- Bracket between a gripper's post and the stack that holds a panel-locating pin.
- Datum: the middle of the four screw holes, on its upright mounting face; y out from the post, z up.
- Post side: a 3 mm shim pack, 50 mm square, then a saddle with four M8 threads on a 30 mm square and two 8 mm dowels at z = ±15.
- Stack side: a level face at z = 66, centred at y = 25. Four M8 screws on a 30 mm square come down 13 mm into this part, and two 8 mm dowels, 15 mm either side of the centre along y, 9 mm.
- Both joints are reopened to change shims, and must return to place.
- Load: the panel pushes the pin with 1,180 N along y, 110 mm above the level face and 69 mm to one side of its centre.
- 12 a year, indoors.

Two faces at right angles, each with its own screws and dowels, make this an L. It is milled from one block of 6061-T6, so the corner needs no joint and stays square. It is 52 mm wide, just over the shims.

The upright leg is 20 mm thick and the level one 22 mm, since blind M8 threads 15 mm deep need metal below them.

The upper row of holes in the upright leg is the weakest place. Two 9 mm screw holes and an 8 mm dowel hole leave 26 mm of the width. The load acts 161 mm above that row: 1,180 × 161 / (26 × 20² / 6) = 110 MPa. 6061-T6 yields at 240 MPa. The sideways offset adds a twist of 81 N m, about 15 MPa of shear in the full section.

The dowels to the saddle are tight in this part. Those of the stack slide in holes 0.03 mm over size, so each joint opens for its shims and closes in the same place.

The part in build123d (millimetres):

```python
"""Left pin foot. The brief's datum is at (0, -73, 180) here, and its y points to -Y."""

from build123d import *

X, Y, Z = Vector(1, 0, 0), Vector(0, 1, 0), Vector(0, 0, 1)
THREAD_PITCH = {4: 0.7, 5: 0.8, 6: 1, 8: 1.25, 10: 1.5, 12: 1.5, 16: 1.5}
CLEAR = {4: 4.5, 5: 5.5, 6: 6.6, 8: 9, 10: 11, 12: 12.5}
LEAD_IN = 0.5
SLIP = 0.03  # a pair of dowels is tight in one piece; the other is reamed this much over, so that spares go on without fitting
PITCH = 30
BAY_Y = -30
SADDLE_FACE = 40
SQUARE = [(a * PITCH / 2, b * PITCH / 2) for a in (-1, 1) for b in (-1, 1)]  # the four screws of each joint
SHIM = 3
PLATE = 20
ROW = 15  # from a joint's centre to each dowel
STACK_WIDTH = 52
PIN_SADDLE_Z = 180
LEFT_STACK_Y = -98
LEFT_FOOT_TOP = 246
PLANES = {"X": Plane.YZ, "Y": Plane.XZ, "Z": Plane.XY}
FROM_BASE = (Align.CENTER, Align.CENTER, Align.MIN)
CUT = Mode.SUBTRACT


def outline(plane, corners):
    with BuildSketch(plane) as sketch:
        Polygon(*[c[:2] for c in corners], align=None)
        for a, b, radius in (c for c in corners if len(c) == 3 and c[2]):
            fillet(sketch.vertices().sort_by_distance((a, b, 0))[0], radius)
    return sketch.sketch


def prism(axis, corners, start, end, mode=Mode.ADD):
    plane = PLANES[axis].offset(-end if axis == "Y" else start)
    extrude(outline(plane, corners), amount=end - start, dir=plane.z_dir, mode=mode)


def drilled(mouths, way, d, depth):
    with Locations(*[Plane(m, z_dir=way) for m in mouths]):
        Cylinder(d / 2, depth, align=FROM_BASE, mode=CUT)


def tapped(mouths, way, size, depth, blind=True):
    drilled(mouths, way, size, depth)
    if blind:
        drilled(mouths, way, round(size - THREAD_PITCH[size] + 0.01, 1), depth + 2.5 * THREAD_PITCH[size])


def reamed(mouths, way, d, depth):
    """A reamed hole with a lead-in chamfer."""
    drilled(mouths, way, d, depth)
    with Locations(*[Plane(m, z_dir=way) for m in mouths]):
        Cone(d / 2 + LEAD_IN, d / 2, LEAD_IN, align=FROM_BASE, mode=CUT)


def either(centre, along, step=ROW):
    return [Vector(centre) + along * (k * step) for k in (-1, 1)]


def square(centre, a, b):
    return [Vector(centre) + a * u + b * v for u, v in SQUARE]


def block_holes(centre, way, a, b, thick, threaded):
    """Four screws on a square, and two dowels between them along b."""
    if threaded:
        tapped(square(centre, a, b), way, 8, thick, blind=False)
    else:
        drilled(square(centre, a, b), way, CLEAR[8], thick)
    reamed(either(centre, b), way, 8 + SLIP if threaded else 8, thick)


FOOT_BACK = BAY_Y - SADDLE_FACE - SHIM

half, under = STACK_WIDTH / 2, LEFT_FOOT_TOP - 22
with BuildPart() as foot:
    prism("X", [(FOOT_BACK, 140), (FOOT_BACK, LEFT_FOOT_TOP), (LEFT_STACK_Y - half, LEFT_FOOT_TOP), (LEFT_STACK_Y - half, under), (FOOT_BACK - PLATE, under), (FOOT_BACK - PLATE, 140)], -half, half)
    block_holes((0, FOOT_BACK - PLATE, PIN_SADDLE_Z), Y, X, Z, PLATE, False)
    tapped(square((0, LEFT_STACK_Y, LEFT_FOOT_TOP), X, Y), -Z, 8, 15)
    reamed(either((0, LEFT_STACK_Y, LEFT_FOOT_TOP), Y), -Z, 8 + SLIP, 12)

result = foot.part
```
